A check valve in a hydraulic valve adjuster needs a cage to keep its ball close to the seat. Datum: the floor of a recess in the hardened plunger, 6.4 mm across and 0.8 mm deep, in which the cage must hold itself.

The 3.5 mm ball, seated, has its centre 0.47 mm out from the datum. It may lift 0.3 mm and no more. A small spring, 1.7 mm outside and 1.5 mm long as fitted, pushes it back and needs a floor 3.6 mm out. A larger spring, 4.8 mm inside and 6 mm outside, surrounds the cage and presses on it towards the recess with 7 to 12 N. The next part comes within 4.8 mm of the datum.

Oil must pass freely; the open valve itself gives 1.2 mm². 200,000 a year, fully in oil.

This is a light, hollow part in large numbers, so I draw it from 0.3 mm DC01 sheet as a stepped cup with a flange.

The upper part is 3.8 mm inside and guides the ball with 0.15 mm all round. Below it the cup narrows to a 2.3 mm well for the small spring. The step between them catches the ball at the end of its lift. The well's floor is 3.6 mm deep, 3.9 mm outside, which leaves 0.9 mm to the next part.

The flange is 6.5 mm across, 0.1 mm tight in the recess. A closed ring of sheet would resist that. Four windows, 1.2 mm wide, run in from the rim and split flange and wall into four legs, which give and then grip. The same windows let the oil out. They are open along the axis, so straight blades can notch them. The larger spring holds the flange down.

The model, in CadQuery:

```python
"""Ball cage. Oil windows part flange and wall into legs, which give as it is pressed into the plunger and grip the recess."""

import math

import cadquery as cq

RECESS_D = 6.4
CAGE_T, CAGE_TIGHT, CAGE_ID, CAGE_WELL, CAGE_BEND = 0.3, 0.1, 3.8, 2.3, 0.45
CAGE_STEP, CAGE_DEPTH, CAGE_LEGS, WINDOW_W, WINDOW_ROOT_D = 2.15, 3.6, 4, 1.2, 3.5
CAGE_D = RECESS_D + CAGE_TIGHT


def cage_sheet(rim_d):
    """The drawn form, flange on z = 0: the well holds the ball spring, the step above it stops the ball."""
    t = CAGE_T / 2
    well, wall = CAGE_WELL / 2 + t, CAGE_ID / 2 + t
    step_top = wall - well - CAGE_STEP
    miter = t * math.tan(math.radians(22.5))  # the step slopes at 45 degrees

    inner = [(well - t, -CAGE_DEPTH), (well - t, -CAGE_STEP + miter), (wall - t, step_top + miter), (wall - t, 0)]
    outer = [(well + t, -CAGE_DEPTH - CAGE_T), (well + t, -CAGE_STEP - miter),
             (wall + t, step_top - miter), (wall + t, -CAGE_T)]
    profile = cq.Sketch().polygon(
        [(0, -CAGE_DEPTH), *inner, (rim_d / 2, 0), (rim_d / 2, -CAGE_T), *reversed(outer),
         (0, -CAGE_DEPTH - CAGE_T), (0, -CAGE_DEPTH)]
    )

    # the bends turn in, out, in, out from the well's floor to the flange
    for i, side in zip(range(4), (t, -t, t, -t)):
        for corner, radius in ((inner[i], CAGE_BEND - side), (outer[i], CAGE_BEND + side)):
            profile.reset().vertices(cq.selectors.NearestToPointSelector((*corner, 0))).fillet(radius)
    profile.reset()

    return cq.Workplane("XZ").placeSketch(profile).revolve(360, (0, 0, 0), (0, 1, 0))


def cage_windows():
    """The oil windows in plan: they are notched along the axis, from the rim in to the step."""
    return (
        cq.Workplane("XY")
        .polarArray(CAGE_D / 2, 0, 360, CAGE_LEGS)
        .slot2D(CAGE_D - WINDOW_ROOT_D, WINDOW_W)
    )


result = cage_sheet(CAGE_D).cut(cage_windows().extrude(CAGE_DEPTH, both=True))
```
